An electric actuator swivels at its rear on an upright pin, which joins a forked foot to a lug on the actuator. Measured down from the fork's upper face, the upper ear runs from 0 to 14 mm and the lower one from 40 to 54 mm, both with 12 mm holes. Between them sits the lug, 25.8 mm thick, with a 12 mm bronze bore. The pin carries 3 kN across its axis, reversing, while the joint swings a few degrees in paper dust. A fitter must be able to draw it with hand tools for service, and it must not work its way out. We need 400 a year.

Bending decides this pin, more than shear. Half the load on each ear, with the lug's load spread over its thickness, gives 1,500 N x (20 - 6.45) mm = 20 N m. On an 11.95 mm shank that is about 120 MPa, which C45 carries without hardening. The 0.05 mm under the holes lets the pin slide in by hand.

A head 15 mm across and 2 mm thick rests on the upper ear. Below the lower ear, 54.2 mm from the head, a groove 9 mm in diameter takes a snap-on retaining washer, so the pin comes out without a press. The groove lies outside the ears, where there is no bending. The end runs 4 mm past the ear and has a 1 mm chamfer to find the holes. Shank and groove are turned in one chucking, the head after that, and the pin is blackened.

CAD program (CadQuery, mm):

```python
"""Pivot pin. z = 0 is the fork's upper face, under the head, and z points down toward the groove."""

import cadquery as cq

EDGE = 0.5
PIN_SIZE = 12
FORK_OUT = 54
PIN_D, PIN_HEAD_D, PIN_HEAD_T, PIN_END, CLIP_GROOVE_D, CLIP_T = PIN_SIZE - 0.05, 15, 2, 4, 9, 1.1

PIN_GROOVE_AT = FORK_OUT + 0.2
PIN_OUTSIDE = [(0, -PIN_HEAD_T), (PIN_HEAD_D - 2 * EDGE, -PIN_HEAD_T), (PIN_HEAD_D, EDGE - PIN_HEAD_T), (PIN_HEAD_D, 0), (PIN_D, 0), (PIN_D, FORK_OUT + PIN_END - 1), (PIN_D - 2, FORK_OUT + PIN_END), (0, FORK_OUT + PIN_END)]

groove = (
    cq.Workplane("XY", origin=(0, 0, PIN_GROOVE_AT))
    .circle(PIN_SIZE / 2)
    .circle(CLIP_GROOVE_D / 2)
    .extrude(CLIP_T + 0.05)
)
pin = (
    cq.Workplane("XZ")
    .polyline([(d / 2, z) for d, z in PIN_OUTSIDE])
    .close()
    .revolve(360, (0, 0), (0, 1))
    .cut(groove)
)

result = pin
```
